An exhibit's seat pedestal has a floor plate with two round ends, held clear of the stage. This part closes and carries one end.

Datum: centre of the end's arc, at stage level; the pedestal's middle lies 250 mm away in +y.
- The floor plate's underside is 58 mm up; its edge has a radius of 299 mm round the datum, then runs straight.
- Leave visitors' shoes a recess of at least 40 mm.
- Tubes and cooling air pass under both long sides: keep at least 310 mm open there, about the pedestal's middle.
- Clear the anchor sleeves, 20 mm across, at (±70, −220) on one end and (±170, −145) on the other.
- Load: 1.5 kN downward.
- Indoors, mopped floors.
- 20 a year, one pattern for both ends.

A strip on edge does all of this: it carries the plate, hides the gap and leaves the inside free. I roll it from 2 mm mild steel, laser cut to length, and weld it under the floor plate before painting.

The outer radius is 250 mm, which sets it back 49 mm from the plate's edge for shoes. Inside, 248 mm still clears the furthest anchor sleeve, whose outer side reaches 241 mm. Beyond the half circle each leg runs straight for 80 mm. Two plinths facing each other then leave 340 mm open on each long side.

Strength is no issue. The strip is about 940 mm long, so 1.5 kN on 1,880 mm² is under 1 MPa. The height is the full 58 mm, with no flange: the weld to the plate keeps the edge upright.

The part in OpenSCAD (millimetres):

```openscad
// Plinth.

$fn = 360;

seat_straight = 250;
plinth_r = 250;
plinth_h = 58;
plinth_t = 2;
plinth_gap = 170;

module slot(r, length) {
    hull() {
        circle(r);
        translate([0, length]) circle(r);
    }
}

// Rolled sheet: half a circle toward -y, with two straight legs.
module horseshoe(r, t, legs, h) {
    linear_extrude(h)
        difference() {
            slot(r, 2 * legs);
            slot(r - t, 2 * legs);
            translate([-1.5 * r, legs]) square(3 * r);
        }
}

horseshoe(plinth_r, plinth_t, seat_straight - plinth_gap, plinth_h);
```
